Please design the left half of a survey drone's fuselage; its mate meets it on the centre plane. Datum: centre plane at floor level, x forward, z up. The outer lines are given: half width 104 at x = 120, from z = 97 to 276, narrowing to 56 at x = -445, where a tail ring is bonded inside.

The nose cap meets it on a plane through x = 401, z = 196.5, leaning forward 7 degrees. Three covers, 1.4 thick, must lie flush in seats that leave a gap of 0.5 all round: one seat on top from the nose cap back to x = 142, its lower edge rising straight from z = 196.5 at the cap to 228 at the back and its back edge leaning forward 7 degrees from there, one above z = 233 from x = -194 to -417, one below z = 175 from x = 108 to -150. The seats' corners are 10, 10 and 22. Through the flank, at (x, z), pass a 22 sleeve (-4, 238.5), a 46 x 13 connector (-58, 233.5) and a 6.35 antenna jack (-213, 176); a compass lead leaves the back at x = -128, y = 10. The wing's fairing is bonded on the flank round the sleeve and the connector. Latches take 2.9 screws at (-3, 187), (-13, 187), (-418, 220), (-428, 220) and on the keel at x = -418 and -428.

Batteries load both halves with 201 N through bulkheads. It stands in full sun. 120 a year.

A double-curved skin 846 long, at 120 a year, suits vacuum forming: one tool, and sheet ASA that stands sunlight. A female tool gives the outer face, which is the one that shows and that the wing's fairing is bonded to.

The half lifts out sideways, so spine and keel slope away from the centre plane by 0.03, and the steps round the covers have a little draft. The wall is 1.4. The rim stops 0.09 short of the centre plane, which leaves half a bond line.

Round each opening the skin is sunk 1.7 over a rim 10 wide. A 1.4 cover then lies flush with 0.3 to spare under it. The openings are routed with 11 corners.

The flank has a 22.6 square window for the sleeve, with round corners, and one of 52 x 19 for the connector. Jack, compass lead and latch screws get drilled holes, those in the belly lying half in each shell.

The model, in CadQuery:

```python
"""Left shell."""

import math
import cadquery as cq

FIT = 0.1
PLAY = 0.3
SEAM = 0.09
SHELL = 1.4
NOSE_X = 463
TAIL_X = -809
HULL = [(NOSE_X, 4, 153, 145, 2, 2), (453, 28, 174, 130, 2.1, 2.2), (430, 52, 199, 118, 2.1, 2.4), (390, 71, 223, 109, 2.1, 2.6),
        (320, 88, 248, 102, 2.2, 2.8), (230, 99, 266, 99, 2.2, 2.8), (120, 104, 276, 97, 2.2, 2.8), (0, 103, 277, 96, 2.2, 2.8),
        (-120, 97, 275, 100, 2.2, 2.8), (-240, 85, 271, 111, 2.2, 2.7), (-380, 66, 265, 135, 2.2, 2.5), (-520, 46, 259, 162, 2.2, 2.3),
        (-660, 32, 252, 185, 2.1, 2.1), (TAIL_X, 24, 246, 198, 2, 2)]
DRAFT = 0.03  # spine and keel fall away from the mould's parting by this slope
WING_AT = (112, 106, 228.5)
JOINT_X = -445  # the tail cone parts here
CAP_AT = (401, 0, 196.5)
CAP_LEAN = 7
FRONT_HATCH_LENGTH = 261
HATCH_R = 10
REAR_HATCH, REAR_HATCH_Z = (-194, -417), 233
BAY, BAY_Z, BAY_R = (108, -150), 175, 22  # the payload compartment
LEDGE = 10
STEP = 1.7
OPENING_R = 11
TOGGLE_Z = 220
TOGGLE_HOLES = [(17, 0), (27, 0)]
CATCH_HOLES = [(-10, -5), (-10, 5)]
BAY_TOGGLE_X = -8
BAY_CATCH_Z = 187
PUCK_X = -128
PUCK_LEAD_Y = 10
ANTENNA_AT = (-213, 176)
ANTENNA_RAKE = 27
JOINER_AT = (-4, 238.5)
SLEEVE_D = 22
WING_PLUG_AT = (-58, 233.5)
WING_PLUG_LEAN = 6
WING_PLUG_WIDTH, WING_PLUG_HEIGHT = 46, 13


def block(x0, x1, y0, y1, z0, z1):
    return cq.Workplane("XY", origin=(x0, y0, z0)).box(x1 - x0, y1 - y0, z1 - z0, centered=False).val()


def rounded(length, width, radius):
    return cq.Sketch().rect(length, width).vertices().fillet(radius)


def rank(values, at):
    """How many of the rising values lie at or below a given one."""
    return sum(v <= at for v in values)


def between(rows, at):
    """The row at a place, on a smooth curve through the given rows that never overshoots them."""
    steps = [b[0] - a[0] for a, b in zip(rows, rows[1:])]
    rates = [[(v - u) / h for u, v in zip(a, b)] for a, b, h in zip(rows, rows[1:], steps)]
    slopes = [rates[0], *([2 * p * q / (p + q) if p * q > 0 else 0 for p, q in zip(a, b)] for a, b in zip(rates, rates[1:])), rates[-1]]
    k = min(max(rank([r[0] for r in rows], at) - 1, 0), len(steps) - 1)
    t, h = (at - rows[k][0]) / steps[k], steps[k]
    return [(1 + 2 * t) * (1 - t) ** 2 * a + t * (1 - t) ** 2 * h * p + t * t * (3 - 2 * t) * b + t * t * (t - 1) * h * q
            for a, b, p, q in zip(rows[k], rows[k + 1], slopes[k], slopes[k + 1])][1:]


def evenly(points, count):
    """Points at even steps along a fine polyline."""
    run = [0]
    for a, b in zip(points, points[1:]):
        run.append(run[-1] + math.dist(a, b))
    spots = [(min(rank(run, s := run[-1] * k / count), len(run) - 1) - 1, s) for k in range(count + 1)]
    return [tuple(u + (v - u) * (s - run[i]) / (run[i + 1] - run[i]) for u, v in zip(points[i], points[i + 1])) for i, s in spots]


def oval_points(half, top, bottom, above, below):
    """(y, z) from keel to spine round the left side of a section that is fuller than an ellipse."""
    mid, points = (top + bottom) / 2, []
    for k in range(361):
        across, up = math.sin(k * math.pi / 360), -math.cos(k * math.pi / 360)
        power, high = (above, top - mid) if up > 0 else (below, mid - bottom)
        reach = (abs(across) ** power + abs(up) ** power) ** (-1 / power)
        points.append((half * across * reach, mid + (high - DRAFT * half * across * reach) * up * reach))
    return points


def oval(x, sizes, past):
    """The left half of a section across x, carried that far past the middle."""
    side = oval_points(*sizes)
    ring = evenly([(-past, side[0][1] - DRAFT * past), *side, (-past, side[-1][1] + DRAFT * past)], 18)
    points = [cq.Vector(x, y, z) for y, z in ring]
    return cq.Wire.assembleEdges([cq.Edge.makeSpline(points, parameters=list(range(19))), cq.Edge.makeLine(points[-1], points[0])])


def hull_row(x, inset=0.0):
    """Half width, top, bottom and fullness of the fuselage at x, a depth under its skin."""
    rows = [(math.sqrt(NOSE_X + 0.2 - r[0]), *r[1:]) for r in HULL]
    here, behind = (between(rows, math.sqrt(NOSE_X + 0.2 - v)) for v in (x, x - 0.01))
    return [here[i] + way * inset * math.hypot(1, (behind[i] - here[i]) * 100) for i, way in enumerate((-1, -1, 1))] + here[3:]


def hull_y(x, z):
    side = oval_points(*hull_row(x))
    k = rank([p[1] for p in side], z)
    (y0, z0), (y1, z1) = side[k - 1:k + 1]
    return y0 + (y1 - y0) * (z - z0) / (z1 - z0)


def hull_z(x, y, side=1):
    half, top, bottom, above, below = hull_row(x)
    power = above if side > 0 else below
    return (top + bottom) / 2 + side * ((top - bottom) / 2 - DRAFT * abs(y)) * (1 - abs(y / half) ** power) ** (1 / power)


def on_hull(x, y, side=1):
    """A place on the fuselage's back (1) or belly (-1), its z pointing out."""
    def at(u, v):
        return cq.Vector(u, v, hull_z(u, v, side))
    along, across = at(x + 0.5, y) - at(x - 0.5, y), at(x, y + 0.05) - at(x, y - 0.05)
    return cq.Location(cq.Plane(at(x, y), along, along.cross(across) * side))


def on_flank(x, z, rake):
    """A place on the fuselage's left side, its z pointing out and its x down, raked back."""
    def at(u, v):
        return cq.Vector(u, hull_y(u, v), v)
    down = at(x - math.sin(math.radians(rake)), z - math.cos(math.radians(rake))) - at(x, z)
    return cq.Location(cq.Plane(at(x, z), down, (at(x + 1, z) - at(x, z)).cross(down)))


def hull(front, back, inset, past):
    """The left half of the fuselage between two stations, as a solid."""
    fine = [front + (back - front) * (k / 200) ** 2 for k in range(201)]
    stations = evenly([(x, 2 * hull_row(x)[0]) for x in fine], round((front - back) / 35) + 3)
    return cq.Solid.makeLoft([oval(x, hull_row(x, inset), past) for x, _ in stations])


ALONG_Y = cq.Location((0, 0, 0), (1, 0, 0), -90)
FRONT_HATCH = cq.Location(CAP_AT, (0, 1, 0), CAP_LEAN)
ANTENNA = on_flank(*ANTENNA_AT, ANTENNA_RAKE)
WING_SOCKET = cq.Location((WING_PLUG_AT[0], WING_AT[1] - 0.7, WING_PLUG_AT[1]), (0, 1, 0), -WING_PLUG_LEAN) * ALONG_Y
TOGGLES = [on_hull(JOINT_X, 0, -1), on_flank(JOINT_X, TOGGLE_Z, 0) * cq.Location((0, 0, 0), (0, 0, 1), -90)]  # belly, left
BAY_CATCH_SEAT = on_flank(BAY_TOGGLE_X, BAY_CATCH_Z, 0)
BAY_CATCH = BAY_CATCH_SEAT * cq.Location((-CATCH_HOLES[0][0], 0, 0))
PUCK_LEAD = on_hull(PUCK_X, PUCK_LEAD_Y)


def spanwise(at, y=0.0):
    """A place at (x, z) whose z axis points to the left wing tip."""
    return cq.Location((at[0], y, at[1])) * ALONG_Y


def hatch(x0, x1, z0, z1, corner, place=cq.Location()):
    """A hatch seen from the side: the plane at its middle, its length, height and corner radius."""
    return cq.Plane(place * spanwise(((x0 + x1) / 2, (z0 + z1) / 2))), x0 - x1, z1 - z0, corner


# The front hatch, rear hatch and payload compartment, each running on past the fuselage
HATCHES = [hatch(60, -FRONT_HATCH_LENGTH, 0, 130, HATCH_R, FRONT_HATCH), hatch(*REAR_HATCH, REAR_HATCH_Z, 320, HATCH_R), hatch(*BAY, 40, BAY_Z, BAY_R)]


def side_body(front, back, inset=0.0):
    """The left side of the fuselage with its sunk hatch rims, a depth under the skin."""
    past = 3 + 2 * inset
    core = hull(front + 1, back - 1, STEP + inset, past + 1)
    sunk = []
    for plane, length, height, corner in HATCHES:
        ends = [rounded(length + 2 * grow, height + 2 * grow, corner + grow).moved(cq.Location((0, 0, y)))
                for y, grow in ((-20, inset - 0.2), (120, inset + 0.2))]  # the steps have draft
        sunk.append(cq.Workplane(plane).placeSketch(*ends).loft(ruled=True).cut(core).val())
    return hull(front, back, inset, past).cut(*sunk).clean()


def valleys(solid):
    """The edges at which a solid's faces meet in a hollow."""
    def hollow(edge):
        middle = edge.positionAt(0.5)
        a, b = (face.normalAt(middle) for face in solid.Faces() if any(edge.isSame(e) for e in face.Edges()))
        return math.degrees(a.getAngle(b)) > 20 and solid.isInside(middle + (a - b).normalized() * 0.3)
    return [edge for edge in solid.Edges() if hollow(edge)]


room = side_body(413, JOINT_X - 1, SHELL).Solids()[0]
shell = (
    cq.Workplane(obj=side_body(412, JOINT_X + FIT))
    .cut(room.fillet(SHELL, valleys(room)))
    .cut(block(-500, 500, -20, SEAM, 0, 400))
    .cut(block(-FIT, 60, -20, 120, -150, 100).moved(FRONT_HATCH))
)

for plane, length, height, _ in HATCHES:
    opening = rounded(length - 2 * LEDGE, height - 2 * LEDGE, OPENING_R)
    shell = shell.cut(cq.Workplane(plane).workplane(offset=-130).placeSketch(opening).extrude(260))

# The shell's windows under the wing root's fairing, for the joiner's sleeve and the wing's leads
for place, window in [
    (spanwise(JOINER_AT, WING_AT[1]), rounded(SLEEVE_D + 2 * PLAY, SLEEVE_D + 2 * PLAY, 8)),
    (WING_SOCKET, rounded(WING_PLUG_WIDTH + 6, WING_PLUG_HEIGHT + 6, 5.5)),
]:
    shell = shell.cut(cq.Workplane(cq.Plane(place)).placeSketch(window).extrude(-50))

# The holes for the antenna's jack, the puck's lead and the latches' screws; the belly's lie half in each shell
for place, d, holes in [
    (ANTENNA, 6.5, [(0, 0)]),
    (PUCK_LEAD, 7, [(0, 0)]),
    *((place, 3.2, TOGGLE_HOLES) for place in TOGGLES),
    (BAY_CATCH, 3.2, CATCH_HOLES),
]:
    shell = shell.cut(cq.Workplane(cq.Plane(place)).workplane(offset=-4).pushPoints(holes).circle(d / 2).extrude(6))

result = shell
```
